- One of two outer pillars at the front of a camera drone, between bottom plate and top plate.
- The plates are 2.5 mm thick and 30.5 mm apart, with 3.3 mm holes in line; M3 × 8 screws come from above and below.
- The bottom plate's ear under the post is 7.7 mm wide.
- A camera damper 20 mm away presses down on the top plate with about 10 N at worst.
- The post stands in the open, so it also takes knocks from branches and cases.
- Crews undo its thread-locked screws in the field. Make 600 a year.

A 10 N load is nothing for a metal pillar; knocks and repeated dismantling set the choice. I take 6061-T6 aluminium, which holds an M3 thread well and weighs little.

The section is 6 mm square, which fits the 7.7 mm ear and leaves 1.5 mm of wall round the thread. Flats are worth having here: a spanner can hold the post while a thread-locked screw is broken loose, where a round one would turn with it. The long edges are rounded at 1 mm, so they don't cut hands or straps.

Length is 30.5 mm, the gap itself. A 2.5 mm pilot runs right through, and each end is threaded 8 mm deep, against 5.5 mm of screw. Lengths are sawn from bar, then milled, drilled and tapped, which needs no special tooling. Anodising protects them.

The part in build123d (millimetres):

```python
"""Nose post."""

from build123d import *

PLATE = 2.5  # body, motor and leg plates
ARM_T = 8
ARM_Z = 73  # middle plane of the arms
ARM_LOW, ARM_TOP = ARM_Z - ARM_T / 2, ARM_Z + ARM_T / 2
BAY_FLOOR = ARM_TOP + PLATE
BAY = 20  # room between clamp plate and top plate
BAY_ROOF = BAY_FLOOR + BAY
UP = (Align.CENTER, Align.CENTER, Align.MIN)
STANDOFF_THREAD = 8
M3_PILOT = 2.5
POST_W = 6
POST_EDGE = 1
POST_L = BAY_ROOF - ARM_LOW


def both_ends(length):
    return [Location((0, 0, length)), Location((0, 0, 0), (180, 0, 0))]


with BuildPart() as post:
    Box(POST_W, POST_W, POST_L, align=UP)
    fillet(post.edges().filter_by(Axis.Z), POST_EDGE)
    Hole(M3_PILOT / 2)
    with Locations(both_ends(POST_L)):
        Hole(3 / 2, STANDOFF_THREAD)  # M3

result = post.part
```
